A microswitch senses a cam inside a breaker's drive. It is screwed to the inner face of a steel side plate, but there it would sit too close to the plate: the middle of the cam's track runs 8.2 mm from that face, while the switch's plunger lies 5.15 mm from the switch's own side. Design what goes between.

Origin at the middle of the switch, x along it. The body is 27.8 x 15.9 mm. Two M3 screws pass at (11.1, -5.15) and (-11.1, 5.15) and must stay tight through 10,000 shocks. The switch's bare 24 V terminals stand near the steel. A round bearing sleeve, 36 mm across, stands out of the plate with its centre at (-6.3, -29); don't touch it. 1,500 a year, in a greased box at -25 to +40 °C.

The gap sets the thickness: 8.2 - 5.15 is about 3 mm, which brings the plunger over the middle of the cam's track.

A metal spacer would bring earthed steel nearer to the terminals. A soft plastic would creep under the screws and let them loosen. Glass-fibre laminate G10 insulates and keeps its thickness, and it comes as 3 mm sheet, so the pad only has to be cut out. A CNC router with a carbide cutter does that from the drawing, holes included, with the glass dust sucked off. A laser would char the epoxy, give off harmful fumes and leave carbon, which conducts, on the edges near the bare terminals.

The outline is 34 x 19 mm with 2 mm corners, so the switch rests on it with its whole side and the pad stands out a little all round. Its lower edge lies 9.5 mm below the middle. The bearing sleeve begins 29 - 18 = 11 mm below, so 1.5 mm stays free.

Two 3.4 mm holes let the M3 screws pass, with at least 2.6 mm of laminate round them.

The part in FreeCAD (millimetres):

```python
"""Switch pad."""

import FreeCAD as App
import Part
from FreeCAD import Vector

FRONT_Y = -32
SWITCH_Y = FRONT_Y + 3
MICROSWITCH_SCREW = 3
MICROSWITCH_HOLES = [(11.1, -5.15), (-11.1, 5.15)]
CLEAR = {3: 3.4, 4: 4.5, 5: 5.5, 6: 6.6, 8: 9, 10: 11, 12: 13}  # clearance holes

thickness = SWITCH_Y - FRONT_Y


def holes(d, *centres):
    return [Part.makeCylinder(d / 2, thickness + 2, Vector(x, y, -1)) for x, y in centres]


pad = Part.makeBox(34, 19, thickness, Vector(-17, -9.5, 0))
corners = [e for e in pad.Edges if abs(e.CenterOfMass.z - thickness / 2) < 1e-6]
pad = pad.makeFillet(2, corners)

result = pad.cut(holes(CLEAR[MICROSWITCH_SCREW], *MICROSWITCH_HOLES))
Part.show(result)
```
